- Lower jaw of a toy chameleon, fixed to the nodding head. It catches small discs that drop off the tongue, and keeps the whole set of four, 21 across and 1.3 thick, until the toy is turned over.
- Datum: the tongue's middle plane, z up from it, x backward along it (mm).
- Mounting: two posts of the head gearbox at x -20.7, 27 either side of centre, take 2.2 screws from below. The seat is at z -6, where a ledge is clamped between jaw and posts.
- Tongue: an incoming disc reaches down to z -6.4 on the centre line and must pass over the front lip.
- Head: its underside is open round the jaw, 33.7 either side of centre at x -28 and 34.9 from x -23 back.
- Neck: rounded, but cut off flat in front by a wall from x 8, z -28 to x 11, z 2, which keeps the discs out of the body. The jaw swings 5.8° down past it, about x 12.5, z -5.3.
- The floor is some 52 below the datum.
- Load: the discs, 2.5 g, and a child's fingers.
- 100,000 a year.

A deep bowl does both jobs, chin outside and pocket inside. I mould it in ABS with a 1.4 mm wall, light because it hangs on the nodding head.

The bowl goes down to about z -33, so the four discs lie stacked well below the tongue's path. The front lip is cut to about z -9, which leaves some 2.5 mm under a disc on its way in; toward the cheeks the rim rises again.

Two wells run up from the chin to the seats. The screw heads disappear in them and bear on 1.6 mm of plastic right under the posts, so tightening clamps the ledge and does not bend the bowl. The back is cut to the neck's shape, swung one degree further than the nod. Bowl and wells all draw along one line, so the mould only opens and shuts.

The part in CadQuery (millimetres):

```python
"""Jaw."""

import math
from itertools import accumulate
import cadquery as cq

WALL, RIB = 1.6, 1.4  # plastic under the screw heads, wall round their wells
DRAFT = 0.7
GAP = 0.3
CLEAR = 2.4
WELL = 4.6
SIDE = "XZ"  # side plane of the whole toy, in which lip, neck and nod axis are given: x, z from the floor, and height toward -Y
ROOT, TONGUE_SLOPE = (62, 0, 53), 6
MOUTH = cq.Location(ROOT, (0, 1, 0), -TONGUE_SLOPE)  # the tongue's middle plane, from which the jaw is drawn
JAW_SCREW = (-20.7, 27)
JAW_SEAT = -6
HEAD_WALL = 1.4  # light, as the head overhangs the wheels
NOD_AT = (75, 49)
NOD = 5.8
JAW = [(18, 0, 3.7), (17, 21, 3.8), (12.5, 31.3, 3.9), (3, 34.2, 3.9), (-11, 34.5, 3.7), (-27, 32.9, 3.3), (-41, 28.9, 2.7), (-52.5, 21.3, 2.3), (-60.5, 11, 2.1), (-63.6, 0, 2)]  # x, y, fullness
JAW_TOP, JAW_DEPTH, JAW_CROWN = 2, 34.8, (-11, 0)
JAW_LIP = [(-6, 35.8), (14.5, 40.7), (32, 47.2), (70, 39.5), (95, 39.5)]
TRUNK = [(140, 9.5, 5), (120, 9.7, 4.6), (103, 11.5, 3.6), (91, 15.6, 2.8), (81, 21.8, 2.2), (70.5, 30.5, 1.9), (67, 42, 1.8), (70, 52, 1.8), (80, 59.5, 1.8),
         (94.5, 67.5, 1.9), (107, 76, 2), (121, 83.8, 2.1), (133, 88, 2.1), (146, 89, 2.1), (160, 86.8, 2.1), (173, 82.5, 2.1), (183, 77.3, 2.1), (192, 70.2, 2.1),
         (199, 62.3, 2.1), (204, 52.5, 2.2), (205.3, 41, 2.3), (203.3, 30, 2.4), (198, 22, 2.7), (189, 14.5, 3.2), (176, 10.3, 4.2), (160, 9.5, 5)]
TRUNK_CROWN, TRUNK_HALF = (140, 46), 47
COLLAR_T = 1.8


def peg(root, tip, d):
    """A boss or a cored hole, d across at its tip and wider toward its root."""
    root, tip = cq.Vector(*root), cq.Vector(*tip)
    length = (tip - root).Length
    return cq.Solid.makeCone(d / 2 + length * math.tan(math.radians(DRAFT)), d / 2, length, root, tip - root)


def both_sides(points):
    """A half outline from the centre line back to it, with its mirror image."""
    return [*points, *((p[0], -p[1], *p[2:]) for p in points[-2:0:-1])]


def inset(rings, wall, cap):
    """Rings of points, moved inward square to their surface; the first stays on the parting, the last parallel to the cap."""
    moved, last = [], len(rings) - 1
    for k, ring in enumerate(rings):
        moved.append([])
        for i, p in enumerate(ring):
            along = (ring[(i + 1) % len(ring)] - p).normalized() + (p - ring[i - 1]).normalized()
            legs = [(rings[j + 1][i] - rings[j][i]).normalized() for j in (max(k - 1, 0), min(k, last - 1))]
            a, b = (along.cross(leg).normalized() for leg in legs)
            q = p + (cap * -1 if k == last else (a + b) * (1 / (1 + a.dot(b)))) * wall
            moved[-1].append(q if k else cq.Vector(q.x, q.y, 0))
    return moved


def lofted(rings):
    steps = [sum((ring[(i + 1) % len(ring)] - ring[i]).Length for ring in rings) ** 0.75 for i in range(len(rings[0]))]
    parameters = [0, *accumulate(steps)]
    return cq.Solid.makeLoft([cq.Wire.assembleEdges([cq.Edge.makeSpline(ring, periodic=True, parameters=parameters)]) for ring in rings])


def pillow(outline, crown, height, wall=0.0, draft=2.0, count=12):
    """A dome on a clockwise outline of (u, v, fullness), highest over crown."""
    rings = []
    for k in range(count + 1):
        rise = math.sin(math.radians(87) * k / count)
        spokes = [(cq.Vector(u - crown[0], v - crown[1], 0), n) for u, v, n in outline]
        lean = rise * height * math.tan(math.radians(draft))
        rings.append([cq.Vector(*crown, height * rise) + out * (math.sqrt(1 - rise ** n) * (1 - lean / out.Length)) for out, n in spokes])
    return lofted(inset(rings, wall, cq.Vector(0, 0, 1)) if wall else rings)


def trunk(wall=0.0):
    """The left half of body and neck."""
    return pillow(TRUNK, TRUNK_CROWN, TRUNK_HALF, wall).moved(cq.Location(cq.Plane.named(SIDE)))


def bowl(wall=0.0):
    """The jaw, in the mouth's frame."""
    return pillow(both_sides(JAW)[::-1], JAW_CROWN, JAW_DEPTH, wall, 1.2).moved(cq.Location((0, 0, JAW_TOP), (1, 0, 0), 180))


def above_lip():
    outline = [*JAW_LIP, (JAW_LIP[-1][0], 90), (JAW_LIP[0][0], 90)]
    return cq.Workplane(SIDE).polyline(outline).close().extrude(70, both=True).val().moved(MOUTH.inverse)


def jaw_wells(wall=0.0):
    return cq.Compound.makeCompound([
        peg((JAW_SCREW[0], y, -JAW_DEPTH), (JAW_SCREW[0], y, JAW_SEAT - WALL * (1 - wall / RIB)), WELL - 0.2 + 2 * wall)
        for y in (-JAW_SCREW[1], JAW_SCREW[1])
    ])


def neck_room():
    """What the neck takes out of the nodding jaw, in the mouth's frame."""
    x, z = NOD_AT
    neck = (
        cq.Workplane(obj=trunk(-COLLAR_T - GAP))
        .mirror(SIDE, union=True)
        .rotate((x, 0, z), (x, 1, z), NOD + 1)
    )
    return neck.val().moved(MOUTH.inverse)


room = cq.Workplane(obj=bowl(HEAD_WALL)).cut(jaw_wells(RIB))

screw_holes = (
    cq.Workplane("XY", origin=(0, 0, JAW_SEAT))
    .pushPoints([(JAW_SCREW[0], y) for y in (-JAW_SCREW[1], JAW_SCREW[1])])
    .circle(CLEAR / 2)
    .extrude(-3)
)

jaw = (
    cq.Workplane(obj=bowl())
    .cut(room)
    .cut(above_lip())
    .cut(neck_room())
    .cut(jaw_wells())
    .cut(screw_holes)
)

result = jaw
```
